Please design the fixed body of a small transfer slide, 150 a year. Datum: centre of the base, X along travel.

- Host: four No. 10 socket screws on 63.5 x 41.3 mm, or two 1/4-20 in the +Y side at X ±19.05, Z 5.6.
- Sliding strip: 31.4 x 4.2 mm, top at Z 25.4, 0.03 mm clearance.
- Two keepers on top, Y 12.7 to 25.3 each side; M3 at X ±22.2, Y ±20.6.
- Gib at +Y: 52.7 x 4.3 x 1.6 mm, centred at Z 23; 5-40 screws at X ±17.5.
- Brake from below at X 20.6: 13.45 mm plug, 11/16-24 screw seating at Z 12.5.
- 1/8 NPT oil cup and plug, opposite sides, X 0, Z 19.05; a 9 mm wick between them wipes the strip.
- Stop buttons, 3.195 mm shanks, 1 mm heads: faces at X 39.1 (Z 14.2) and X -39.1 (Z 9.6).

A 580 N jolt acts along X, 63.5 mm off axis.

The off-axis jolt decides the way. Its couple is carried by the ends of the side walls, so both walls are ground over the full 76.2 mm: 580 x 63.5 / 76.2 = 483 N at each end. The stop faces leave no room for a longer body.

I mill it from prehardened 42CrMo4, which needs no quench afterwards, and grind the base, keeper seats and way. A relief 2.5 mm wide and 0.4 mm deep at the foot of each wall gives the wheel somewhere to run out.

The gib drops into a pocket 53 mm long, whose ends key it. One 9 mm bore joins the two oil ports. Its top is at 23.55 mm and the way's floor at 21.17 mm, so it breaks through and lets the wick touch the strip. It is drilled before the way is opened, while the drill still has solid metal round it.

From below, the brake bore steps from 16.5 to 13.5 mm at 12.5 mm, which makes the screw's shoulder.

CAD program (CadQuery, mm):

```python
"""Body."""

import math
import cadquery as cq

INCH = 25.4
PLAY = 0.03  # running clearance of the ground guides and journals
MOUTH = 0.3  # chamfer at holes, shaft ends and edges
DRILL_POINT = 118


class Thread:
    def __init__(self, name, d, pitch, core):
        self.name, self.d, self.pitch, self.core = name, d, pitch, core


NO_5 = Thread("5-40", 3.175, INCH / 40, 2.6)
QUARTER = Thread("1/4-20", 6.35, INCH / 20, 5.1)
DRAG_THREAD = Thread("11/16-24", 17.463, INCH / 24, 16.5)
PIPE = Thread("1/8-27 NPT", 10.24, INCH / 27, 9)  # cut with a taper tap; drawn without its 1:16 taper, and drilled 9 for 11/32
M3 = Thread("M3", 3, 0.5, 2.5)
SLIDE_W, SLIDE_T = 31.4, 4.2
BODY_L, BODY_W, BODY_H = 3 * INCH, 2 * INCH, INCH
SLIDE_Z = BODY_H - SLIDE_T  # the drag plug holds the slide up against the keepers
WAY_Z = SLIDE_Z - PLAY
WAY_Y = (SLIDE_W + PLAY) / 2  # both walls are ground: the off-axis jolt's couple bears on their ends, a body's length apart
RELIEF_W, RELIEF_DEPTH = 2.5, 0.4  # wheel relief at the foot of a ground wall
BOLT_Y = 13 / 16 * INCH
MOUNT_X, MOUNT_D, MOUNT_SINK_D = 5 / 4 * INCH, 5.2, 8.2  # for No. 10 socket screws
MOUNT_SINK_DEPTH = INCH / 4
KEEPER_SCREW_X = 7 / 8 * INCH
SIDE_X, SIDE_Z, SIDE_MOUTH = 3 / 4 * INCH, 7 / 32 * INCH, 0.6  # side mounting holes, 1/4-20
PORT_Z = 3 / 4 * INCH  # oil ports, 1/8 NPT, one in each side; their tap drill goes right through and breaks into the way
KEEPER_TAP_DEPTH, SIDE_TAP_DEPTH = 6, 9.5
PORT_TAP_DEPTH = 13.8  # the tap's tip, when the thread is to gauge
GIB_L, GIB_H, GIB_T = 52.7, 4.3, 1.6
GIB_SCREW_X = 11 / 16 * INCH
GIB_Z = 23
POCKET_L, POCKET_Y, POCKET_Z = GIB_L + 0.3, WAY_Y + GIB_T + 0.25, GIB_Z - GIB_H / 2
POCKET_CORNER_D = 2.4  # reliefs for the gib's corners
DRAG_X, DRAG_BORE = 13 / 16 * INCH, 13.5
DRAG_SEAT_Z, DRAG_TAP_DEPTH = 12.5, 10.8  # the shoulder, and the thread below it
BUTTON_HOLE = INCH / 8
BUTTON_HOLE_DEPTH = 6.5
REAM_SHORT = 1  # a reamer stops this far above the drill's cone
STOP_DOWN = 7  # from the strip's underside down to the axis of the +X stop button
STOP_Z = SLIDE_Z - STOP_DOWN
HOME_DOWN = 11.6  # from the strip's underside down to the axis of the -X stop button
HOME_Z = SLIDE_Z - HOME_DOWN


def pair(x, y):
    return [(x, -y), (x, y)]


def four(x, y):
    return pair(-x, y) + pair(x, y)


def drill_depth(thread, depth):
    """A blind thread is drilled three pitches deeper."""
    return depth + 3 * thread.pitch


def point_length(d):
    return d / 2 / math.tan(math.radians(DRILL_POINT / 2))


def facing(body, plane, origin):
    """The body, with its workplane set for holes that open toward the plane's normal."""
    return body.copyWorkplane(cq.Workplane(plane, origin=origin))


def chamfered_hole(body, points, d, depth, mouth=MOUTH):
    return body.pushPoints(points).cskHole(d, d + 2 * mouth, 90, depth)


def drilled_hole(body, points, d, depth):
    drill = (
        cq.Workplane("XZ")
        .polyline([(0, 0), (d / 2, 0), (d / 2, -depth), (0, -depth - point_length(d))])
        .close()
        .revolve(360, (0, 0, 0), (0, 1, 0))
        .val()
    )
    return body.pushPoints(points).cutEach(lambda place: drill.moved(place), True)


def blind_thread(body, points, thread, depth, mouth=MOUTH):
    body = chamfered_hole(body, points, thread.d, depth, mouth)
    return drilled_hole(body, points, thread.core, drill_depth(thread, depth))


def pilot(d):
    """The drill that goes before a reamer."""
    return round(d - 0.2, 1)


def blind_seat(body, points, d, depth):
    body = chamfered_hole(body, points, d, depth - REAM_SHORT)
    return drilled_hole(body, points, pilot(d), depth)


top, side, end = BODY_H, BODY_W / 2, BODY_L / 2
body = (
    cq.Workplane("XY")
    .box(BODY_L, BODY_W, BODY_H, centered=(True, True, False))
    .edges("|Z")
    .chamfer(MOUTH)
)

body = facing(body, "XY", (0, 0, top))
body = (
    body.rect(BODY_L, 2 * WAY_Y)  # the way
    .cutBlind(WAY_Z - top)
    .pushPoints(pair(0, WAY_Y - RELIEF_W / 2))
    .rect(BODY_L, RELIEF_W)
    .cutBlind(WAY_Z - RELIEF_DEPTH - top)
    .pushPoints([(0, POCKET_Y - RELIEF_W / 2)])  # gib pocket
    .rect(POCKET_L, RELIEF_W)
    .cutBlind(POCKET_Z - top)
    .pushPoints([(way * (POCKET_L - POCKET_CORNER_D) / 2, POCKET_Y) for way in (-1, 1)])
    .circle(POCKET_CORNER_D / 2)
    .cutBlind(POCKET_Z - top)
    .pushPoints(four(MOUNT_X, BOLT_Y))
    .cboreHole(MOUNT_D, MOUNT_SINK_D, MOUNT_SINK_DEPTH)
)
body = blind_thread(body, four(KEEPER_SCREW_X, BOLT_Y), M3, KEEPER_TAP_DEPTH)

for plane, y in (("XZ", -side), ("ZX", side)):  # an oil port in each side
    body = facing(body, plane, (0, y, PORT_Z))
    body = chamfered_hole(body, [(0, 0)], PIPE.d, PORT_TAP_DEPTH)
body = body.pushPoints([(0, 0)]).hole(PIPE.core)

body = facing(body, "ZX", (0, side, 0))
body = body.pushPoints(pair(GIB_Z, GIB_SCREW_X)).hole(NO_5.d, side - POCKET_Y)
body = blind_thread(body, pair(SIDE_Z, SIDE_X), QUARTER, SIDE_TAP_DEPTH, SIDE_MOUTH)

body = facing(body, "YX", (DRAG_X, 0, 0))
body = chamfered_hole(body, [(0, 0)], DRAG_THREAD.d, DRAG_TAP_DEPTH)
body = body.pushPoints([(0, 0)]).hole(DRAG_THREAD.core, DRAG_SEAT_Z)
body = body.pushPoints([(0, 0)]).hole(DRAG_BORE, WAY_Z)

for plane, x, z in (("YZ", end, STOP_Z), ("ZY", -end, HOME_Z)):  # a stop button in each end
    body = facing(body, plane, (x, 0, z))
    body = blind_seat(body, [(0, 0)], BUTTON_HOLE, BUTTON_HOLE_DEPTH)

result = body
```
